Top plate of a small four-wheel robot car for schools; it carries the customer's electronics. Datum: plate centre, X forward, Y left.
- Four gearmotors press on the underside, filling X ±3.5 to ±74, Y ±29 to ±48, with axles at X ±57.5, 11.6 mm below it.
- Eight T brackets hang through it: stems 11.8 x 3 mm, centred at X ±36.9, Y ±27.5 and ±49.3. The outer four come in from the side.
- Wheels: 65 mm across, from Y ±54.3 outward.
- Light barriers, 6 mm in X by 14 mm in Y, drop in at X ±57.5, Y ±21.5, over 24 x 3 mm discs on the axles.
- Four 1 mm leads rise on each side at Y ±49, within X ±4.5.
- M3 posts at (0, 55.5) and (-84.5, -43), with 6 mm studs and 2.4 mm nuts.
- Bending over an axle: 206 N·mm.
- At least 20 free M3 holes, in a layout revised yearly; drives visible from above.
- Room: 280 x 180 mm. 20,000 a year.

The fixing layout changes every year and the drives must stay visible, so the plate is laser-cut from clear acrylic. A new layout then needs no tool.

It is 3 mm thick. With a 2.4 mm nut, that uses 5.4 mm of the posts' 6 mm studs. The most stressed section lies across an axle, where the barrier openings and three holes leave 59.5 mm: 206 / (59.5 x 3² / 6) = 2.3 MPa.

The outline is about 254 x 150 mm, cut in to 99 mm beside the wheels, which leaves 4.8 mm to their inner faces. Between the wheels, a tab on each side reaches Y ±74 and carries more holes.

The inner brackets get closed slots of 12.2 x 3.4 mm. The outer ones stand in notches in the edge, so they can enter from the side. Each barrier has a cross-shaped opening: one arm takes the fork, the other clears the disc, which rises 0.4 mm into the plate. A 16 x 4.5 mm slot on each side passes the leads. Of the 28 holes of 3.5 mm, two take the posts and four lie over the gearmotors, which leaves 22 free.

The part in FreeCAD (millimetres):

```python
"""Deck."""

import FreeCAD as App
import Part
from FreeCAD import Vector

AXLE_X = 57.5
DRIVE_Y = 38.4  # the seam of the gearbox
CASE_HALF = 9.4  # TT gearmotor: 18.8 thick
MOUNT_X = -20.6
SHAFT_END = 18.4
SHEET = 3
SLOT_PLAY = 0.4
SLOT_ROUND = 0.5
DECK_END, WAIST, ARCH_X, HORN_Y, DECK_ROUND = 127, 49.5, 93.5, 75, 1
BUMPER = ((121.6, 40), (109, 65))  # where the arcs of each end meet
SIDE_TAB_X, SIDE_TAB_Y = 17.5, 74
OPENING_X, OPENING_D = 97.3, 19.5
LONG_SLOT, SLANT_SLOT, BUMPER_SLOT_W = (115, 31), ((114, 37.5), (99.5, 63.5)), 3.5
BUMPER_HOLES, BUMPER_HOLE_D = ((123.4, 7), (115.8, 46.5), (109, 58.3)), 3
COMB_X, COMB_Y, COMB_PITCH, COMB_SLOTS, COMB_SLOT = 92.7, 16.3, 8, 4, (8, 4.4)  # the row of short slots at each end
CROSS_ARMS = ((20, 6.6), (6.6, 14.5))
POST_CORNER, POST_MIDDLE = (84.5, 43), (0, 55.5)
DECK_HOLE_D = 3.5
HOLES_IN_FOURS = (POST_CORNER, (98.3, 49.5), (7, 69), (AXLE_X, 7))
HOLES_IN_PAIRS = (POST_MIDDLE, (-53.5, 42.5), (13, 44))
HOLES_ON_CENTRE = (-AXLE_X, -32, -3, 21, AXLE_X, 76)
LEAD_SLOT_Y, LEAD_SLOT = 48, (16, 4.5)
TIE_SLOT_AT, TIE_SLOT = (-17.3, 14.8), (8, 4)
STEM_W = 11.8
DISC_T = 3

ORIGIN, X, Y, Z = Vector(0, 0, 0), Vector(1, 0, 0), Vector(0, 1, 0), Vector(0, 0, 1)


def pair(x, y):
    return [(x, y), (x, -y)]


def with_mirrored(shapes, normal):
    return shapes + [s.mirror(ORIGIN, normal) for s in shapes]


def end_tangent(start, end, tangent):
    """Direction at the end of the arc that leaves start along tangent."""
    chord = (end - start).normalize()
    return chord * (2 * tangent.dot(chord)) - tangent


def tangent_arc(start, end, tangent):
    chord = (end - start).normalize()
    middle = start + (tangent + chord) * ((end - start).Length / 2 / (1 + tangent.dot(chord)))
    return Part.Arc(start, middle, end).toShape()


def hole(x, y, d):
    return Part.makeCylinder(d / 2, SHEET, Vector(x, y, 0))


def block(x, y, length, width):
    return Part.makeBox(length, width, SHEET, Vector(x - length / 2, y - width / 2, 0))


def rounded_block(x, y, length, width, radius):
    box = block(x, y, length, width)
    return box.makeFillet(radius, [e for e in box.Edges if e.BoundBox.ZLength > SHEET / 2])


def slot(start, end, width):
    """Slot between the centres of its two round ends."""
    p, q = Vector(*start, 0), Vector(*end, 0)
    along = (q - p).normalize() * (width / 2)
    side = Vector(-along.y, along.x, 0)
    wire = Part.Wire([
        Part.LineSegment(p + side, q + side).toShape(),
        Part.Arc(q + side, q + along, q - side).toShape(),
        Part.LineSegment(q - side, p - side).toShape(),
        Part.Arc(p - side, p - along, p + side).toShape(),
    ])
    return Part.Face(wire).extrude(Z * SHEET)


disc_y = DRIVE_Y - SHAFT_END + DISC_T / 2
bracket_x = AXLE_X + MOUNT_X

# outline
tip = Vector(DECK_END, 0, 0)
nose_end, cheek_end = [Vector(x, y, 0) for x, y in BUMPER]
horn = Vector(ARCH_X, HORN_Y, 0)
nose_tangent = end_tangent(tip, nose_end, Y)
cheek_tangent = end_tangent(nose_end, cheek_end, nose_tangent)
quarter = [
    tangent_arc(nose_end, cheek_end, nose_tangent),
    tangent_arc(cheek_end, horn, cheek_tangent),
] + Part.makePolygon([
    horn,
    Vector(ARCH_X, WAIST, 0),
    Vector(SIDE_TAB_X, WAIST, 0),
    Vector(SIDE_TAB_X, SIDE_TAB_Y, 0),
]).Edges
nose = Part.Arc(Vector(nose_end.x, -nose_end.y, 0), tip, nose_end).toShape()
edges = with_mirrored(with_mirrored(quarter, Y) + [nose], X)
for y in (SIDE_TAB_Y, -SIDE_TAB_Y):
    edges.append(Part.LineSegment(Vector(-SIDE_TAB_X, y, 0), Vector(SIDE_TAB_X, y, 0)).toShape())
plan = Part.Face(Part.Wire(Part.sortEdges(edges)[0]))
deck = plan.extrude(Z * SHEET)
corners = [
    e for e in deck.Edges
    if e.BoundBox.ZLength > SHEET / 2
    and any(abs(abs(e.CenterOfMass.x) - x) < 1e-4 for x in (ARCH_X, SIDE_TAB_X))
]
deck = deck.makeFillet(DECK_ROUND, corners)

# openings found in all four quarters
cuts = [slot(*SLANT_SLOT, BUMPER_SLOT_W)]
cuts += [hole(x, y, BUMPER_HOLE_D) for x, y in BUMPER_HOLES]
cuts += [hole(x, y, DECK_HOLE_D) for x, y in HOLES_IN_FOURS]
cuts += [block(COMB_X, COMB_Y + k * COMB_PITCH, *COMB_SLOT) for k in range(COMB_SLOTS)]
# room for the encoder disc and its light barrier
cuts += [block(AXLE_X, disc_y, *arm) for arm in CROSS_ARMS]
# a slot for the inner bracket, a notch for the outer one
cuts += [
    rounded_block(bracket_x, DRIVE_Y + way * (CASE_HALF + SHEET / 2), STEM_W + SLOT_PLAY, SHEET + SLOT_PLAY, SLOT_ROUND)
    for way in (1, -1)
]
cuts = with_mirrored(with_mirrored(cuts, Y), X)

# the other openings
for x in (OPENING_X, -OPENING_X):
    cuts.append(hole(x, 0, OPENING_D))
for x in (LONG_SLOT[0], -LONG_SLOT[0]):
    cuts.append(slot((x, -LONG_SLOT[1]), (x, LONG_SLOT[1]), BUMPER_SLOT_W))
cuts += [hole(x, y, DECK_HOLE_D) for at in HOLES_IN_PAIRS for x, y in pair(*at)]
cuts += [hole(x, 0, DECK_HOLE_D) for x in HOLES_ON_CENTRE]
cuts += [block(x, y, *LEAD_SLOT) for x, y in pair(0, LEAD_SLOT_Y)]
cuts += [block(x, y, *TIE_SLOT) for x, y in pair(*TIE_SLOT_AT)]

result = deck.cut(cuts)
Part.show(result)
```
